A rack drive's pinion turns inside a bridge-shaped mount, and one side of that mount is open to fingers and chips. This part closes it. The mount stands on a flat plate and is 116 mm wide and 76 mm high; two legs, each 20 mm wide, and a roof 12 mm thick frame the opening, all flush on that side. The roof's edge offers M4 threads 36 mm either side of the middle, 70 mm above the plate. Nothing loads the part except its own mass while the mount moves and, at worst, stops at 100 m/s², and a fitter takes it off to look at the teeth. Need: 200 a year.

With three flush edges to lie against, a flat plate is enough, and no fold is needed. I laser cut it from 1.5 mm DC01, 116 mm wide to match the mount, with 3 mm corner radii, and have all its edges deburred, so it doesn't cut the fitter's hand.

It starts 0.5 mm above the base plate and ends level with the roof. That small gap keeps it from standing on the plate and holding its screw holes out of line, yet is too narrow for a finger.

Two 4.5 mm holes suit the M4 threads in the roof. The legs back the lower part, so it needs no screws there. The plate weighs about 0.1 kg, so the hardest stop pulls with only 10 N. Two screws are quick to undo for a look at the pinion.

The part in FreeCAD (millimetres):

```python
"""Pinion cover."""

import FreeCAD as App
import Part
from FreeCAD import Vector

CLEARANCE = {4: 4.5}
COVER_THICK = 1.5
MOUNT_HALF = (58, 40)
MOUNT_HEIGHT = 76
MOUNT_ROOF = 12

cover = Part.makeBox(2 * MOUNT_HALF[0], COVER_THICK, MOUNT_HEIGHT - 0.5, Vector(-MOUNT_HALF[0], MOUNT_HALF[1], 0.5))
corners = [e for e in cover.Edges if abs(e.Length - COVER_THICK) < 1e-6]
cover = cover.makeFillet(3, corners)

for x in (-36, 36):
    seat = Vector(x, MOUNT_HALF[1] - 1, MOUNT_HEIGHT - MOUNT_ROOF / 2)
    cover = cover.cut(Part.makeCylinder(CLEARANCE[4] / 2, COVER_THICK + 2, seat, Vector(0, 1, 0)))

result = cover
Part.show(result)
```
